Under a desk clamp sits a flat steel plate that presses on the desk top with 3.1 kN. Design the layer between the two: it must protect the desk and keep the clamp from sliding.

Measured from the clamp screw's axis, x forward, the plate runs from x = -22.5 (the desk's rear edge) to 58.5 and is 89 mm wide. A notch 30.6 mm wide opens its rear edge as far as x = -13, because a 30 mm wide jaw moves through there. Four round feet, 12 mm across and 1 mm thick, are stuck over the plate's screws at x = -16 and 51, y = ±38.5. They touch the desk too.

The arm above tips hardest to the rear, so support is needed right up to the desk's edge. Dry office, 50,000 a year.

Rubber grips and doesn't dent or scratch the desk. Common black rubber can stain a light top over the years, though, so the sheet must be a non-staining grade. I cut the pad from self-adhesive sheet with a steel-rule die, so it is flat and needs no separate glue. It is 1 mm thick, like the feet, so that all of them bear together.

The outline takes what the plate offers. It starts at the desk's edge, x = -22.5, where the tipping load lands, and ends at 55.5, 3 mm inside the plate's front. Beside the feet it is 63 mm wide; between them it widens to 81 mm. It passes every foot with a 1 mm gap, so the feet don't have to be placed exactly. The rear notch follows the plate's and clears the jaw by only 0.3 mm on each side, so the pad is stuck on in a jig that lines up the two notches.

That leaves about 5,600 mm² of rubber, so the clamp force presses with 3,100 / 5,600 = 0.55 MPa on average. It isn't spread evenly, though: the screw pulls at x = 0, 18 mm behind the centre of the rubber. Under a stiff plate the pressure falls from about 1.7 MPa at the desk's edge to nothing at x = 34. The arm's tipping to the rear multiplies that. A 90 N screen held out 0.53 m behind the screw gives 90 × 0.53 = 48 N·m, which moves the force another 48 / 3.1 = 15 mm back, to about 7 mm from the edge, and the pressure there can reach 8 to 9 MPa. Judge a desk top by that pressure at its edge, not by the average. Softwood dents under it, so the arm mustn't be clamped to a softwood top.

The model, in CadQuery:

```python
"""Sole pad."""

import cadquery as cq

WALL = 3
END_PLAY = 0.3
BASE_FRONT = 62
BASE_W = 96
FOOT_D, FOOT_T, FOOT_X, FOOT_Y = 12, 1, (-16, 51), 38.5
JAW_W = 30
SOLE_NOTCH = -13
DESK_EDGE = -22.5
SOLE_X = BASE_FRONT - WALL - 0.5
SOLE_Y = BASE_W / 2 - WALL - 0.5


def mirrored(corners):
    """Corners on the near side, from rear to front, and then their mirror images."""
    return corners + [(x, -y) for x, y in corners[::-1]]


JAW_NOTCH = [(x, -JAW_W / 2 - END_PLAY) for x in (SOLE_NOTCH, DESK_EDGE)]
WING_X, WING_Y = (FOOT_X[0] + FOOT_D / 2 + 1, FOOT_X[1] - FOOT_D / 2 - 1), (FOOT_D / 2 + 1 - FOOT_Y, 4 - SOLE_Y)
SOLE_PAD = mirrored([*JAW_NOTCH, *[(x, WING_Y[k]) for x, k in
                                   ((DESK_EDGE, 0), (WING_X[0], 0), (WING_X[0], 1), (WING_X[1], 1), (WING_X[1], 0), (SOLE_X - 3, 0))]])

pad = cq.Workplane("XY").polyline(SOLE_PAD).close().extrude(FOOT_T)

# corners of the jaw notch
pad = pad.edges("|Z").filter(lambda e: abs(e.Center().y) < JAW_W / 2 + END_PLAY + 1).fillet(2)

# all the other corners
pad = pad.edges("|Z").filter(lambda e: abs(e.Center().y) > -WING_Y[0] - 1).fillet(3)

result = pad
```
